Two fixed pins, 200,000 a year, carry the moving pieces at the front of a clockwork toy: a nodding head on one, a small road wheel on the other. Each spans two walls of 0.5 mm steel that stand 19.8 mm apart inside, enters through a 2.5 mm hole in the right wall, and ends in a 1.9 mm hole in the left one; what turns on it has a 2.55 mm bore. A child's hand can load it with 36 N at mid-span, the walls must not be squeezed together, no more than 1 mm may stand out on either side, and it must stay put for the toy's life.

At mid-span 36 N bends the pin by 36 × 19.8 / 4 = 178 N mm. A 2.4 mm shank sees 178 / 1.36 = 131 N/mm², which suits C10C steel, and runs freely in the 2.55 mm bore.

The pin must fix itself without pinching the walls. Its shank ends in a shoulder that meets the left wall's inner face, and only a 1.8 mm tenon goes through. On the right a 3.6 mm head, 0.5 mm thick, stops outside the wall with 0.05 mm to spare.

The tenon is hollow, 1.2 mm inside, and its thin edge is rolled over to 2.8 mm. A solid end would need far more force, all of it pressing along a slender shank 20 mm long.

Head, shoulder and hollow are all formed by cold heading from wire, with no turning. The head stands out 0.55 mm and the rolled end 0.3 mm.

CAD program (CadQuery, mm):

```python
"""Pin."""

import cadquery as cq

LEAD = 0.3
BRACKET_T = 0.5
BRACKET_INSIDE = 9.9
PIN_D, PIN_HEAD, PIN_TENON, PIN_HOLLOW, PIN_ROLL = 2.4, (3.6, 0.5), 1.8, 1.2, (2.8, 0.3)  # the tenon's hollow end is rolled over
PIN_END = BRACKET_INSIDE + BRACKET_T


def pointed(d, y, lead=LEAD):
    """The profile of a shank's chamfered end at y."""
    return [(d / 2, y - lead), (d / 2 - lead, y), (0, y)]


def rivet_end(y, d, head, staked):
    """The profile of a shank's end from y outward: riveted to a head, or chamfered and as long as that takes."""
    if staked:
        return [(d / 2, y), (head[0] / 2, y), (head[0] / 2, y + head[1] / 2), (head[0] / 2 - head[1] / 2, y + head[1]), (0, y + head[1])]
    return pointed(d, y + 0.94 * head[1] * (head[0] / d) ** 2 + 2 * LEAD ** 2 / d)


def other_end(profile):
    return [(r, -y) for r, y in reversed(profile)]


def pin_profile(staked=True):
    """A shoulder rivet with a hollow end, which is rolled over with a third of the force that the shank bears."""
    shank = [*other_end(rivet_end(PIN_END + 0.05, PIN_D, PIN_HEAD, True)), *pointed(PIN_D, BRACKET_INSIDE, 0.1)[:-1], (PIN_TENON / 2, BRACKET_INSIDE)]
    if staked:
        end = PIN_END + PIN_ROLL[1]
        rim = [(PIN_TENON / 2, PIN_END), (PIN_ROLL[0] / 2, PIN_END), (PIN_ROLL[0] / 2, end)]
    else:
        end = PIN_END + PIN_ROLL[1] * (PIN_ROLL[0] ** 2 - PIN_HOLLOW ** 2) / (PIN_TENON ** 2 - PIN_HOLLOW ** 2)
        rim = pointed(PIN_TENON, end, 0.15)[:-1]
    return [*shank, *rim, (PIN_HOLLOW / 2, end), (PIN_HOLLOW / 2, PIN_END - 0.2), (0, PIN_END - 0.2)]


staked = True
profile = pin_profile(staked)

result = cq.Workplane("XY").polyline(profile).close().revolve(360, (0, 0, 0), (0, 1, 0))
```
